Under the middle of a wire shelf for an incubator, a cross member halves the span of the fifteen wires that carry the load. It joins two 8 mm side rods of 304 whose inner flanks are 428 mm apart, and the wires rest on it in a plane 4 mm above the rods' centres, as they do on the frame's front and rear rods, 190 mm away on each side. The shelf is designed for 100 N, evenly spread, of which the middle support of two equal spans takes 5/8, or 62.5 N; shelves are autoclaved at 121 °C and wiped with ethanol, and 1,600 of these members are used a year.

This is a plain beam, welded at both ends and loaded from above. A straight 8 mm rod of 304, sawn square to 428 mm, fits between the side rods and can be welded to their flanks.

With its centre level with theirs, the 8 mm diameter brings its top to the wires' plane, so every wire touches it without being bent.

Taken as freely supported, the rod sees 62.5 x 428 / 8 / (π x 8³ / 32) = 67 MPa, about a third of what annealed 304 bears before it yields. It sags about 1.6 mm in the middle. A 6 mm rod would sag 5 mm, and would need raising by 1 mm to reach the wires.

The bar is the same grade as the frame, which suits welding and the autoclave. Electropolishing after welding smooths the joints, where residues would otherwise stay.

The model, in build123d:

```python
"""Shelf bar, drawn upright: the origin is the centre of one end, and +Z runs along the bar, which lies level in the shelf."""

from build123d import *

SHELF_W = 436
ROD = 8


def push(face, axis, span, mode=Mode.ADD):
    """Extrudes a section along an axis."""
    plane = {"X": Plane.YZ.offset(span[0]), "Y": Plane.XZ.offset(-span[0]), "Z": Plane.XY.offset(span[0])}[axis]
    extrude(plane * face, span[1] - span[0], dir=getattr(Axis, axis).direction, mode=mode)


def slab(axis, span, size, places=((0, 0),), r=0, mode=Mode.ADD):
    """Rounds of one diameter, or rectangles of one size, at each place."""
    with BuildSketch(mode=Mode.PRIVATE) as section:
        with Locations(*places):
            if not isinstance(size, tuple):
                Circle(size / 2)
            elif r:
                RectangleRounded(*size, r)
            else:
                Rectangle(*size)
    push(section.sketch, axis, span, mode)


def cut(axis, span, size, places=((0, 0),), r=0):
    slab(axis, span, size, places, r, Mode.SUBTRACT)


d = ROD
bore = 0
h = SHELF_W - ROD

with BuildPart() as piece:
    slab("Z", (0, h), d)
    if bore:
        cut("Z", (0, h), bore)

result = piece.part
```
